A servo motor's rotor core has magnets glued round it, held by a glass tape 0.3 mm thick. At each end a plate must close the core and give the tape's edge a firm seat. Sizes in mm, from the core's end face outwards.

- Shaft seat: Ø34.05, 4 long. At one end a Ø44 collar follows directly.
- Magnets reach a radius of 31.6. They have 0.5 of end play and must not creep out.
- The tape runs off the magnets onto the plate. A thin ring, shrunk over its edge, may not stand above the tape on the magnets.
- The plate must not lead magnetic flux between the magnets' ends.
- Up to 4,000 rpm and up to 120 °C, with no fastener.
- 10,000 a year.

Aluminium carries no flux from magnet to magnet, so the plate is turned from 6061 tube, in one chucking and a facing cut.

It is pressed onto the steel shaft. Aluminium outgrows steel by 34 x 11.8 x 10⁻⁶ x 100 = 0.04 between 20 and 120 °C, so the bore is 33.96: of the 0.09 interference, 0.05 is left when hot.

At the core the plate is 31.6 in radius, level with the magnets' crowns, and covers their ends. It then slopes down by 1.0 over 2 mm to a rim of 30.6. The tape follows the slope, and the ring over its edge finds its room there.

The web is 4 thick, to match the shaft's seat. The rim goes on to 8.5 and is 2.5 thick. The hollow inside it, 56.2 across, lets the rim reach past the Ø44 collar, so one plate fits both ends.

The part in CadQuery (millimetres):

```python
"""Rotor end plate."""

import cadquery as cq

CORE_FLAT = 26.6
CORE_BORE = 34
CORE_TIGHT = 0.05
MAGNET_T = 5
ROTOR_R = CORE_FLAT + MAGNET_T
PLATE_T, PLATE_L, PLATE_RIM_R, PLATE_RIM_T, PLATE_SLOPE = 4, 8.5, 30.6, 2.5, 2.5
PLATE_TIGHT = 0.09  # 0.05 of it is left at 120 C
PLATE_BORE = CORE_BORE + CORE_TIGHT - PLATE_TIGHT


def half_section(points):
    """The closed outline (radius, z) of a round piece."""
    return cq.Workplane("XZ").polyline(points).close()


PLATE_OUTSIDE = [(PLATE_RIM_R - 0.5, PLATE_L), (PLATE_RIM_R, PLATE_L - 0.5), (PLATE_RIM_R, PLATE_SLOPE), (ROTOR_R, 0.5), (ROTOR_R, 0)]
PLATE_INSIDE = [(PLATE_RIM_R - PLATE_RIM_T, PLATE_L), (PLATE_RIM_R - PLATE_RIM_T, PLATE_T), (PLATE_BORE / 2 + 0.3, PLATE_T), (PLATE_BORE / 2, PLATE_T - 0.3), (PLATE_BORE / 2, 0)]

plate = half_section(PLATE_OUTSIDE + PLATE_INSIDE[::-1]).revolve(360, (0, 0, 0), (0, 1, 0))

result = plate
```
